- Carries a hobby servo's gears, motor and potentiometer; 50,000 a year; greasy, up to 80 °C.
- Datum: centre of lower rim, z up, mm. Body 40.5×20.2.
- Case below: rebate 38.9×18.6, 1 deep. Cover above from z 6.3: obround room 17.8 wide, centred on x −9.75 and 10.25; 2.5 wide keys at x 4.75, 1.5 down.
- Four Ø2 screws pass at ±18, ±7.8.
- Motor below, x −9.75: face z 2.4, boss Ø5×0.8, M1.6 holes at y ±5.5, plain Ø1.6 spare hole at x −15.25. Its pinion, Ø3.84 to z 6.9, meets a Ø15.4 wheel on x −0.75, z 5.1–6.3.
- Bush Ø4.04×1.7, x −0.75, top z 4.9; 90 N.
- Pin Ø1.99 above motor, from z 8.7 up, inside a turning Ø8 cup closed at z 10.8.
- Bearing bore Ø6, x 10.25, z 6.8–9.3; 175 N.
- Potentiometer below bearing: lugs z −1.8, screws y ±6.6, keyed collar Ø4.6, shaft Ø3.

The seats face up and down from one floor, so one moulding in PA6-GF30 can hold them all. The floor is 1.2 mm thick and the walls below it 1.7 mm.

The pin above the motor needs a foot where the pinion turns. A tower, 7.4 mm across at its base, bridges the pinion and is open toward the wheel. The mould's core rises through the floor to form that window, so no slide is needed.

The bearing sits on a hollow post of 5.98 mm, which lets the potentiometer's shaft through. At the floor, 175 N on a 3.35 mm lever bends the post to less than 30 MPa, and ribs tie it to the walls.

Upstands 2.2 mm high lead the cover on, and notches take its keys with 0.02 mm of play a side. A peg in the motor's spare hole lets the motor in one way round only. The axis seats are held closer than the rest, by trimming the mould's steel after the first shots.

The part in build123d (millimetres):

```python
"""Gear deck. The solid's origin is the brief's datum; sizes named Z_ are levels from the servo's bottom face, 20.3 below it."""

from collections import namedtuple
from math import radians, tan
from build123d import *

LENGTH, WIDTH, CORNER_R = 40.5, 20.2, 0.4
WALL = 1.2
SIDE_DRAFT, DRAFT = 0.5, 1
Z_DECK = 20.3
Z_COVER = 26.6
SCREW_X, SCREW_Y = 18, 7.8
SCREW_HOLE = 2.2
CORNERS = [(sx * SCREW_X, sy * SCREW_Y) for sx in (1, -1) for sy in (1, -1)]
SKIRT, COLUMN_R = 1.7, 2.1  # wall and screw columns
RIM = 0.8
LIP_H = 0.8
LIP_PLAY = 0.1
LEAD_IN, PILOT_PLAY = 0.3, 0.03
Mesh = namedtuple("Mesh", "module pinion wheel shift")
MOTOR_MESH = Mesh(0.3, 10, 50, 0.4)
MIDDLE_MESH, OUTPUT_MESH = Mesh(0.3, 12, 48, 0.3), Mesh(0.4, 13, 42, 0.3)
OUTPUT_X = LENGTH / 2 - 10
CENTRE_X = OUTPUT_X - OUTPUT_MESH.module * (OUTPUT_MESH.pinion + OUTPUT_MESH.wheel) / 2
MOTOR_X = CENTRE_X - MIDDLE_MESH.module * (MIDDLE_MESH.pinion + MIDDLE_MESH.wheel) / 2
PIN_BORE = 2
PIN_CHAMFER = 0.15
END_PLAY = 0.1
CENTRE_PIN_L, OUTER_PIN_L = 13, 7.5
BUSH_SEAT = 4
BUSH_H = 1.7
MIDDLE_PINION_H = 3.8
THIRD_PINION_H = 5.7
Z_FLOOR, Z_MOTOR, MOTOR_PAD_W = 25, 22.7, 4
Z_UNDER_FLOOR = Z_FLOOR - WALL
GEAR_ROOM_R, UPSTAND_T, UPSTAND_H, UPSTAND_RELIEF = 8.9, 1, 2.2, 0.2
KEY_X = (OUTPUT_X + CENTRE_X) / 2
KEY_W = 2.5
KEY_PLAY = 0.02
TOWER_D, TOWER_DRAFT, WINDOW_X, WINDOW_L, WINDOW_W, Z_WINDOW = 7.4, 3, 1, 3.1, 7.4, 28.4
PEG_PLAY, PEG_H = 0.05, 1.2
BUSH_BOSS_D, BUSH_PROUD = 6.4, 0.2
POST_BORE, POST_RIB, WHEEL_ROOM = 3.5, 0.9, 0.25
BEARING_BORE = 6
BEARING_H = 2.5
POST_PLAY = 0.02
INNER_RING_D = 7.1
Z_LOWER_BEARING = 27.1
MOTOR_BOSS_D = 5
MOTOR_SCREW_Y = 5.5
MOTOR_SCREW_D = 1.6
MOTOR_SCREW_HOLE = 1.8
POT_COLLAR_D = 4.6
POT_COLLAR_H = 0.8
POT_SCREW_Y = 6.6
POT_PILOT = 1.4
POT_BOSS_D = 3.5
Z_POT, POT_PILOT_DEPTH, POT_WEB_W, POT_WEB = 18.5, 5.7, 3.8, 1
POT_KEY_L, POT_KEY_W = 3.1, 1.2
Z_DECK_BUSH = Z_FLOOR + BUSH_PROUD - BUSH_H
Z_FIRST = Z_DECK_BUSH + BUSH_H + END_PLAY
Z_THIRD = Z_FIRST + MIDDLE_PINION_H + END_PLAY
Z_GEARS_TOP = Z_THIRD + THIRD_PINION_H
Z_SECOND = Z_GEARS_TOP - MIDDLE_PINION_H
Z_PINS_TOP = Z_DECK_BUSH + CENTRE_PIN_L
UP = (Align.CENTER, Align.CENTER, Align.MIN)
DOWN = (Align.CENTER, Align.CENTER, Align.MAX)
FROM_LEFT = (Align.MIN, Align.CENTER)


def lean(height, angle):
    return height * tan(radians(angle))


def tip_d(module, teeth, shift):
    return module * (teeth + 2 + 2 * shift)


def wheel_d(mesh):
    return tip_d(mesh.module, mesh.wheel, -mesh.shift)


def seat(diameter, depth, lead_in=LEAD_IN):
    """A flat-bottomed bore, down from z = 0, with a chamfered mouth."""
    with BuildPart() as bore:
        Cylinder(diameter / 2, depth, align=DOWN)
        Cone(diameter / 2, diameter / 2 + lead_in, lead_in, align=DOWN)
    return bore.part


def lips():
    """Four straight lips that nest in a rebate of the middle case."""
    with BuildSketch() as ring:
        Rectangle(LENGTH - 2 * (RIM + LIP_PLAY), WIDTH - 2 * (RIM + LIP_PLAY))
        Rectangle(LENGTH - 2 * SKIRT, WIDTH - 2 * SKIRT, mode=Mode.SUBTRACT)
        with Locations(*CORNERS):
            Rectangle(2 * COLUMN_R + 1, 2 * COLUMN_R + 1, mode=Mode.SUBTRACT)
    return ring.sketch


def keyed_collar(play=0):
    """The potentiometer's pilot, whose key lets it in one way round only."""
    with BuildSketch(mode=Mode.PRIVATE) as collar:
        Circle(POT_COLLAR_D / 2 + play)
        Rectangle(POT_KEY_L + play, POT_KEY_W + 2 * play, align=FROM_LEFT)
    return collar.sketch


def pin(diameter, length, point=PIN_CHAMFER):
    with BuildPart() as rod:
        Cylinder(diameter / 2, length, align=UP)
        chamfer(rod.edges().filter_by(GeomType.CIRCLE), point)
    return rod.part


def at(z):
    return Plane.XY.offset(z - Z_DECK)

room_x, room_l = (OUTPUT_X + MOTOR_X) / 2, OUTPUT_X - MOTOR_X - 2 * UPSTAND_RELIEF
well_r, z_tower = GEAR_ROOM_R - UPSTAND_T, Z_SECOND - 2 * END_PLAY
with BuildPart() as deck:
    with BuildSketch():
        RectangleRounded(LENGTH, WIDTH, CORNER_R)
    extrude(amount=Z_COVER - Z_DECK, taper=SIDE_DRAFT)
    # Hollow underside with four screw columns and the lips
    with BuildSketch():
        Rectangle(LENGTH - 2 * SKIRT, WIDTH - 2 * SKIRT)
    extrude(amount=Z_UNDER_FLOOR - Z_DECK, taper=DRAFT, mode=Mode.SUBTRACT)
    with BuildSketch(at(Z_UNDER_FLOOR)):
        with Locations(*CORNERS):
            Circle(COLUMN_R)
    extrude(amount=Z_DECK - Z_UNDER_FLOOR, taper=DRAFT)
    extrude(lips(), amount=-LIP_H)
    outer_edges = [e for e in deck.edges().group_by(Axis.Z)[0] if max(abs(e.center().X) - LENGTH / 2, abs(e.center().Y) - WIDTH / 2) > -RIM - 2 * LIP_PLAY]
    chamfer(outer_edges, LEAD_IN)
    # Two upstands lead the top cover on before it meets the pins. Their flanks set it across the case, and their ends are relieved
    with BuildSketch(at(Z_COVER)):
        with Locations((room_x, 0)):
            SlotCenterToCenter(room_l, 2 * (GEAR_ROOM_R - PILOT_PLAY))
    extrude(amount=UPSTAND_H, taper=DRAFT)
    chamfer(deck.edges().group_by(Axis.Z)[-1], LEAD_IN)
    with Locations((room_x, 0, Z_COVER - Z_DECK)):
        Box(room_l - 2 * UPSTAND_T, WIDTH, UPSTAND_H, align=UP, mode=Mode.SUBTRACT)
    with BuildSketch(at(Z_FLOOR)):
        with Locations((room_x, 0)):
            SlotCenterToCenter(room_l, 2 * well_r)
    extrude(amount=Z_COVER + UPSTAND_H - Z_FLOOR, mode=Mode.SUBTRACT)
    # Notches for the cover's keys, which set it lengthwise beside the last mesh
    with Locations((KEY_X, 0, Z_FLOOR - Z_DECK)):
        Box(KEY_W + 2 * KEY_PLAY, 2 * (GEAR_ROOM_R + LIP_PLAY), Z_COVER - Z_FLOOR, align=UP, mode=Mode.SUBTRACT)
    # Pad that the motor is screwed to, and the boss of the centre pin's bush
    with BuildSketch(at(Z_UNDER_FLOOR)):
        with Locations((MOTOR_X, 0)):
            Rectangle(MOTOR_PAD_W, WIDTH - SKIRT)
            Circle(TOWER_D / 2)
        with Locations((MOTOR_X - MOTOR_SCREW_Y / 2, 0)):
            SlotCenterToCenter(MOTOR_SCREW_Y, MOTOR_SCREW_D + WALL)
        with Locations((CENTRE_X, 0)):
            Circle(BUSH_BOSS_D / 2)
    extrude(amount=Z_MOTOR - Z_UNDER_FLOOR)
    with Locations((CENTRE_X, 0, Z_FLOOR - Z_DECK)):
        add(seat(BUSH_SEAT, BUSH_H - BUSH_PROUD), mode=Mode.SUBTRACT)
    # A peg in the motor's third hole clocks it, and so fixes its polarity
    with Locations((MOTOR_X - MOTOR_SCREW_Y, 0, Z_MOTOR - Z_DECK - PEG_H)):
        add(pin(MOTOR_SCREW_D - PEG_PLAY, PEG_H + LEAD_IN, LEAD_IN))
    # Tower for the outer pin; the motor pinion turns in its foot, which is open toward the first wheel
    with BuildSketch(at(Z_FLOOR)):
        with Locations((MOTOR_X, 0)):
            Circle(TOWER_D / 2)
    extrude(amount=z_tower - Z_FLOOR, taper=TOWER_DRAFT)
    with BuildSketch(at(Z_MOTOR)):
        with Locations((MOTOR_X + WINDOW_X, 0)):
            Rectangle(WINDOW_L, WINDOW_W, align=FROM_LEFT)
    extrude(amount=Z_WINDOW - Z_MOTOR, taper=SIDE_DRAFT, mode=Mode.SUBTRACT)
    with BuildSketch(at(Z_MOTOR)):
        with Locations((MOTOR_X, 0)):
            Circle(MOTOR_BOSS_D / 2 + PILOT_PLAY)
    extrude(amount=Z_WINDOW - Z_MOTOR, taper=SIDE_DRAFT, mode=Mode.SUBTRACT)
    with Locations((MOTOR_X, 0, z_tower - Z_DECK)):
        add(seat(PIN_BORE, z_tower - Z_PINS_TOP + OUTER_PIN_L), mode=Mode.SUBTRACT)
    # Hollow post for the lower bearing, with its shoulder and three ribs
    with BuildSketch(at(Z_FLOOR)):
        with Locations((OUTPUT_X, 0)):
            Rectangle(POST_RIB, 2 * well_r + 0.6)
            Rectangle(well_r + 0.3, POST_RIB, align=FROM_LEFT)
    extrude(amount=Z_COVER - Z_FLOOR)
    with BuildSketch(at(Z_FLOOR)):
        with Locations((OUTPUT_X, 0)):
            Circle(INNER_RING_D / 2)
        with Locations((CENTRE_X, 0)):
            Circle(wheel_d(MOTOR_MESH) / 2 + WHEEL_ROOM, mode=Mode.SUBTRACT)
    extrude(amount=Z_LOWER_BEARING - Z_FLOOR)
    with Locations((OUTPUT_X, 0, Z_LOWER_BEARING - Z_DECK)):
        Cylinder((BEARING_BORE - POST_PLAY) / 2, BEARING_H, align=UP)
    chamfer(deck.edges().filter_by_position(Axis.Z, *[Z_LOWER_BEARING + BEARING_H - Z_DECK + d for d in (-0.01, 0.01)]).filter_by_position(Axis.X, 0, LENGTH), LEAD_IN)
    with BuildSketch(at(Z_UNDER_FLOOR)):
        with Locations((OUTPUT_X, 0)):
            Circle(POST_BORE / 2)
    extrude(amount=Z_LOWER_BEARING + BEARING_H - Z_UNDER_FLOOR, taper=DRAFT, mode=Mode.SUBTRACT)
    # Keyed seat for the potentiometer's collar, and two bosses that are webbed to the walls
    with BuildSketch(at(Z_UNDER_FLOOR)):
        with Locations((OUTPUT_X, 0)):
            add(keyed_collar(PILOT_PLAY))
    extrude(amount=POT_COLLAR_H, mode=Mode.SUBTRACT)
    with BuildSketch(at(Z_UNDER_FLOOR)):
        with Locations(*[(OUTPUT_X, side * (POT_SCREW_Y + POT_WEB / 2)) for side in (1, -1)]):
            RectangleRounded(POT_WEB_W, POT_WEB_W + POT_WEB, WALL)
    extrude(amount=Z_DECK - Z_UNDER_FLOOR, taper=DRAFT)
    pot_screws = [(OUTPUT_X, side * POT_SCREW_Y) for side in (1, -1)]
    with BuildSketch():
        with Locations(*pot_screws):
            Circle(POT_BOSS_D / 2)
    extrude(amount=Z_POT - Z_DECK, taper=DRAFT)
    with BuildSketch(at(Z_POT)):
        with Locations(*pot_screws):
            Circle(POT_PILOT / 2 + lean(POT_PILOT_DEPTH / 2, SIDE_DRAFT))
    extrude(amount=POT_PILOT_DEPTH, taper=SIDE_DRAFT, mode=Mode.SUBTRACT)
    # Holes for the motor's screws and the case screws
    with Locations(*[(MOTOR_X, side * MOTOR_SCREW_Y, Z_MOTOR - Z_DECK) for side in (1, -1)]):
        Cylinder(MOTOR_SCREW_HOLE / 2, Z_FLOOR - Z_MOTOR, align=UP, mode=Mode.SUBTRACT)
    with BuildSketch():
        with Locations(*CORNERS):
            Circle(SCREW_HOLE / 2 + lean(Z_COVER - Z_DECK, SIDE_DRAFT))
    extrude(amount=Z_COVER - Z_DECK, taper=SIDE_DRAFT, mode=Mode.SUBTRACT)

result = deck.part
```
